The front half of a flow controller's case: it guards the electronics and takes knocks. Datum: midway between the ports, x toward the inlet, y to the front, z up from the port plane.

- Body side at y 16, 62 long, top at z 28, with M3 threads at x ±10, z 16, their mouths countersunk at 90° to 4.2 for the tips of the screw heads.
- Port blocks: tops at z 28, from x ±32 outward.
- Back half: 67.5 long and 135 high where they meet. The seam is at y 3.5 down the ends and, above z 132, at y −8.3 across the top. An M3 thread under the roof stands at (19.3, −3.4).
- A trimmer is reached through the roof at (−26.5, −0.9).
- The valve inside reaches z 122 at x −10.5. Lower down, valve and sensor reach up to y 12.1.

Load: 100 N toward the back at z 130. The unit fits either way round, so flow direction, toward −x, must show for good. Width to the front: 21 mm. 3,000 a year.

The push decides how the cover holds on. About the screws it makes 100 x (130 − 16) = 11,400 N mm, or some 345 N up and down on the body's two sides. So a skirt 61.6 long and 1.1 thick steps out over the body and runs down its side to two countersunk M3 screws. A slope thickens the step where the load changes line. The result is still to be tested.

Die-cast zinc, painted, gives the shell, the skirt and a raised flow arrow in one shot, and the arrow can't peel off. Walls are 1.2 and the roof is 2, so the top screw's countersink leaves 0.7 under it.

The die opens along y. The shell's walls have 1.3° of draft that way, there are no undercuts, and the skirt's holes are cast. The two roof holes run across the draw and are drilled: 3.4 for the screw, 3 for the trimmer. The edge stops 0.1 short of the seam line.

The model, in CadQuery:

```python
"""Front cover."""

from math import radians, sqrt, tan
import cadquery as cq

BLOCK_H = 28
BODY_W = 32
COVER_L, COVER_W, COVER_H, COVER_R, CORNER_R = 67.5, 28, 135, 3.5, 0.8
WALL, ROOF, DRAFT = 1.2, 2, 1.3
SLOPE = tan(radians(DRAFT))
TOP_SEAM_Y, SIDE_SEAM_Y, SEAM_STEP_Z, SEAM_GAP = -8.3, 3.5, COVER_H - 3, 0.2
COVER_Z = BLOCK_H + 0.3
SKIRT_L, SKIRT_T, SKIRT_Z = 61.6, 1.1, 1
SKIRT_Y = BODY_W / 2 + SKIRT_T
SKIRT_RISE = 5  # the slope from the skirt in to the case
SKIRT_SCREW_PITCH, SKIRT_SCREW_Z, SKIRT_HOLE = 20, 16, 4.2
TOP_SCREW, COVER_SCREW_HEAD, ROOF_HOLE = (19.3, -3.4), 6, 3.4
ARROW_L, ARROW_W, ARROW_T, ARROW_Z = 24, 8, 0.3, 45  # cast flow arrow, as the ports fit either way round
ZERO_HOLE, ZERO_HOLE_D = (-26.5, -0.9), 3  # over the trimmer


def on_front(y, z):
    """A workplane that faces forward."""
    return cq.Workplane(cq.Plane(origin=(0, y, z), xDir=(-1, 0, 0), normal=(0, 1, 0)))


def cover_form(wall=0, roof=0):
    """The drafted outside of a cover, or with wall and roof its inside."""
    face = COVER_W / 2 - wall
    length = COVER_L - 2 * wall - 2 * SLOPE * abs(face - SIDE_SEAM_Y)
    top = COVER_H - roof - SLOPE * abs(face - TOP_SEAM_Y)
    place = cq.Plane(origin=(0, face, top / 2), xDir=(1, 0, 0), normal=(0, -1, 0)).location
    front = cq.Face.makePlane(top, length).outerWire()
    back = front.offset2D(SLOPE * COVER_W, "intersection")[0]
    form = cq.Solid.makeLoft([front.moved(place), back.moved(place * cq.Location((0, 0, COVER_W)))])
    return (
        cq.Workplane(obj=form)
        .faces(">Y").edges().sort(lambda e: e.Center().z)[1:]
        .fillet(COVER_R - wall)
        .edges().filter(lambda e: e.Center().z > top - 2 and abs(e.Center().x) > length / 2 - 2)
        .fillet(CORNER_R)
    )


def cover_skirt():
    """The tongue that steps out over the body and runs down its side."""
    near, far = BODY_W / 2, SKIRT_Y
    section = [(near, SKIRT_Z), (far, SKIRT_Z), (far, COVER_Z + 0.6), (COVER_W / 2 - 0.5, COVER_Z + SKIRT_RISE), (COVER_W / 2 - 0.5, COVER_Z), (near, COVER_Z - 0.2)]
    return (
        cq.Workplane("YZ")
        .polyline(section).close()
        .extrude(SKIRT_L / 2, both=True)
        .edges("|Y").fillet(1)
    )


def cover_half():
    """The seam runs near the back across the top, and steps forward down the ends to clear the cable gland in the back half."""
    gap, far = SEAM_GAP / 2, COVER_W / 2
    seam = [(far, COVER_Z), (far, COVER_H + 1), (TOP_SEAM_Y + gap, COVER_H + 1), (TOP_SEAM_Y + gap, SEAM_STEP_Z + gap),
            (SIDE_SEAM_Y + gap, SEAM_STEP_Z + gap - 1), (SIDE_SEAM_Y + gap, COVER_Z + 0.6)]
    arrow = (
        on_front(COVER_W / 2, ARROW_Z)
        .rect(ARROW_L, ARROW_W / 3)
        .extrude(ARROW_T)
        .pushPoints([(ARROW_L / 2, 0)])
        .polygon(3, 2 * ARROW_W / sqrt(3))
        .extrude(ARROW_T)
    )
    return (
        cover_form()
        .cut(cover_form(WALL, ROOF))
        .intersect(cq.Workplane("YZ").polyline(seam).close().extrude(COVER_L, both=True))
        .union(cover_skirt())
        .union(arrow)
        .copyWorkplane(on_front(SKIRT_Y, SKIRT_SCREW_Z))
        .pushPoints([(s * SKIRT_SCREW_PITCH / 2, 0) for s in (-1, 1)])
        .cskHole(SKIRT_HOLE, COVER_SCREW_HEAD, 90, depth=2 * SKIRT_T)
    )


def on_roof(x, y):
    origin = (x, y, COVER_H - SLOPE * (y - TOP_SEAM_Y))
    return cq.Workplane(cq.Plane(origin=origin, xDir=(1, 0, 0), normal=(0, SLOPE, 1)))


cover = (
    cover_half()
    .copyWorkplane(on_roof(*TOP_SCREW))
    .pushPoints([(0, 0)])
    .cskHole(ROOF_HOLE, COVER_SCREW_HEAD, 90, depth=2 * ROOF)
    .copyWorkplane(on_roof(*ZERO_HOLE))
    .pushPoints([(0, 0)])
    .hole(ZERO_HOLE_D, 2 * ROOF)
)

result = cover
```
